- Five of these, end to end, form a 10 m trough behind a row of columns. A cable chain lies in it and rolls along. 100 a year.
- Brackets on the columns carry the trough at 3000 pitch. Measured from the trough's left end, they stand at 2700, 5700 and 8700, each with two M6 threads 250 apart across the trough.
- Nine U-shaped steel straps, 40 wide and 4.76 thick, are welded round the trough's outside, one at each joint and one at the middle of each tray. They make the five one piece, and alone hold trays one and four, which have no bracket.
- The chain is 200 wide and 60 high. Its fixed end is bolted at 4790 by two M6 screws 160 apart.
- Two bar hoops, 276 wide outside, stand in the trough and hold up the chain's upper run.
- Three cables of 28, 28 and 34 mm rise into the trough at 5500, 60 apart.
- Chain and leads weigh about 12 kg/m. The left end hangs 2.7 m past its bracket.
- Indoors, with dust. All five should be interchangeable.

One pattern has to serve every place in the row. With 2000 mm lengths, the three brackets fall at 300 before the middle of trays two and five and 700 past the middle of tray three, so each tray gets both pairs of holes. It also gets the chain's two holes and three of 44 for grommets, used only in the third.

The section is a U, 300 wide and 120 high, laser cut from 2.66 mm sheet and folded with 4 mm inner radii. Inside it is 294.7 wide, which takes the 276 hoops. The walls keep the chain in and make the trough a beam. Over the 2.7 m overhang, 12 kg/m of chain and 11 kg/m of sheet give about 0.82 kN m, and the wall's top edge sees roughly 38 MPa. A flat sheet would simply hang down.

The model, in build123d:

```python
"""One tray of the five: x runs to the right from its own middle, not from the trough's left end, and z = 0 is its underside."""

import math
from build123d import *

T3 = 2.66
CLEAR = {3: 3.4, 4: 4.5, 5: 5.5, 6: 6.6, 8: 9, 10: 11, 12: 13.5, 16: 17.5, 20: 22}  # clearance holes, ISO 273
CROSS_X = 2525
PLATFORM_AT = -435
PLATFORM_Z = 4350
LINK = 100
LINK_H = 60
CHAIN_END = 25
TRAY_Z = 3890
TRAY_W = 300
TRAY_H = 120
TRAY_L = 2000
TRAY_FROM = -5700
TRAY_HOLES = [(x, y) for x in (-300, 700) for y in (-125, 125)]
TRAY_WAYS, TRAY_GROMMET = [(500, y) for y in (-60, 0, 60)], 44
X_CHAIN = dict(w=200, r=(PLATFORM_Z - TRAY_Z - T3 - LINK_H) / 2, fixed=9, moving=39)  # width, bend radius, links in each run
X_BEND = CROSS_X + PLATFORM_AT - 3900 + CHAIN_END
UP = (Align.CENTER, Align.CENTER, Align.MIN)


def holes(points, d, z0, z1, on=Location()):
    """Takes holes of diameter d out of the part being built, from z0 to z1 of that frame."""
    with Locations(*[on * Pos(x, y, min(z0, z1)) for x, y in points]):
        Cylinder(d / 2, abs(z1 - z0), align=UP, mode=Mode.SUBTRACT)


def folded(points, t, r):
    """The section of a sheet of thickness t whose middle runs through the points, with bends of inner radius r."""
    points, sides = [Vector(p) for p in points], []
    ways = [(b - a).normalized() for a, b in zip(points, points[1:])]
    left = lambda v: Vector(-v.Y, v.X)
    for side in (t / 2, -t / 2):
        edges, last = [], points[0] + left(ways[0]) * side
        for p, u, v in zip(points[1:], ways, ways[1:]):
            turn, back = math.copysign(1, u.cross(v).Z), (r + t / 2) * math.tan(math.radians(u.get_angle(v)) / 2)
            centre = p - u * back + left(u) * turn * (r + t / 2)
            a, b = p - u * back + left(u) * side, p + v * back + left(v) * side
            edges += [Edge.make_line(last, a), Edge.make_three_point_arc(a, centre + (p - centre).normalized() * (a - centre).length, b)]
            last = b
        sides += [*edges, Edge.make_line(last, points[-1] + left(ways[-1]) * side)]
    return Face(Wire(sides + [Edge.make_line(p + left(w) * t / 2, p - left(w) * t / 2) for p, w in ((points[0], ways[0]), (points[-1], ways[-1]))]))


def channel(w, h, t):
    """The middle line of a U that is w wide and h high outside."""
    return [((t - w) / 2, h), ((t - w) / 2, t / 2), ((w - t) / 2, t / 2), ((w - t) / 2, h)]


def chain_screws(chain, run):
    """The two screws of an end link, along and across the chain."""
    return [(CHAIN_END - LINK * chain[run], side * (chain["w"] / 2 - 20)) for side in (-1, 1)]


X_CHAIN_SCREWS = [(X_BEND - u - TRAY_FROM - 2.5 * TRAY_L, v) for u, v in chain_screws(X_CHAIN, "fixed")]

with BuildPart() as tray:
    with BuildSketch(Plane.YZ):
        add(folded(channel(TRAY_W, TRAY_H, T3), T3, 4))
    extrude(amount=TRAY_L / 2, both=True)
    holes(TRAY_HOLES + X_CHAIN_SCREWS, CLEAR[6], 0, T3)
    holes(TRAY_WAYS, TRAY_GROMMET, 0, T3)

result = tray.part
```
